Filtered air leaves a robot's dust bin and must reach the fan inlet without leaks. This piece covers that way. Datum: body centre at floor level, y to the rear.

- It stands on a flat plate, top z 45, with a 27 mm hole to the fan at (0, −8). A locating rim on the plate, 1.2 mm high, follows the inside of its walls 1.9 mm from the outline.
- Bin outlet: 70 mm wide, z 50 to 56, in a face at y 63.1 with 3 mm foam on it.
- Screws of 2.9 mm at (±36.5, −8) and (±42.5, 51).
- Overhead: screw heads down to z 58.1 within |x| 26, |y| 14.5, and a rib at z 60.4 near y 58.
- Suction 2,000 Pa.
- Annual need 60,000.

The overhead room sets the profile. Toward the bin the roof is at z 59.5, tall enough to frame the outlet. Ahead of that it slopes down to z 55 and passes about 3 mm under the screw heads.

Even there 8.4 mm stay free inside. The air enters the hole through a ring of π × 27 × 8.4 = 713 mm², more than the hole's 573, so the low roof doesn't throttle it.

The hood is an ABS injection moulding with 1.6 mm walls, open below and at the rear, so one core forms the whole inside. Suction puts about 3 MPa into the 73 mm wide roof. The rear edge ends near y 61 and squeezes the bin's foam by about a third. Four ears, 1.6 mm thick, take the screws.

CAD program (CadQuery, mm):

```python
"""Fan hood."""

import cadquery as cq

SIDES = (1, -1)
WALL = 2
DRAFT = 1
CLEAR = {2.2: 2.5, 2.6: 3, 2.9: 3.3}
HEIGHT = 70
DUCT_X, DUCT_TOP = 36, 43
FAN_Y = -8
DECK_EARS = [(s * x, y) for x, y in ((36.5, -8), (42.5, 51)) for s in SIDES]
BAY = [(80, 61.3, 2), (88.2, 111, 2), (93.5, 113.4)]
BIN_TOP = 60


def hood_plan(inset=0):
    x, back = DUCT_X + 2.1 - inset, BAY[0][1] + 2 * inset
    front_x, front = 24 - inset, FAN_Y - 24 + inset
    corners = [(-x, back, 0), (-x, 30, 0), (-front_x, front, 0), (front_x, front, 0), (x, 30, 0), (x, back, 0)]
    plan = cq.Face.makeFromWires(cq.Wire.makePolygon(corners, close=True))
    plan = plan.fillet2D(20, [v for v in plan.Vertices() if abs(v.Y - 30) < 0.01])
    plan = plan.fillet2D(19 - inset, [v for v in plan.Vertices() if abs(v.Y - front) < 0.01])
    return plan.outerWire()


def hood_room(t):
    """The hood from outside (t = 0), or the air way t inside it."""
    foot = DUCT_TOP + WALL
    top = BIN_TOP - 0.5 - t
    side = (
        cq.Workplane("YZ", origin=(-50, 0, 0))
        .polyline([(-50, foot - t), (70, foot - t), (70, top), (48, top), (22, 55 - t), (-50, 55 - t)])
        .close()
        .extrude(100)
        .edges(cq.selectors.BoxSelector((-1, 20, 50), (1, 50, 60)))
        .fillet(20)
    )
    plan = (
        cq.Workplane("XY", origin=(0, 0, foot - t))
        .add(hood_plan(t).moved(cq.Location((0, 0, foot - t))))
        .toPending()
        .extrude(HEIGHT - (foot - t), taper=DRAFT)
    )
    return side.intersect(plan)


foot = DUCT_TOP + WALL
deck = cq.Workplane("XY", origin=(0, 0, foot))

hood = hood_room(0)
for x, y in DECK_EARS:
    ear = cq.Workplane("XY", origin=(x * 0.85, y, foot)).slot2D(abs(x) * 0.3 + 7, 7).extrude(1.6)
    hood = hood.union(ear)
hood = hood.cut(hood_room(1.6))
hood = hood.cut(deck.pushPoints(DECK_EARS).circle(CLEAR[2.9] / 2).extrude(WALL))

result = hood
```
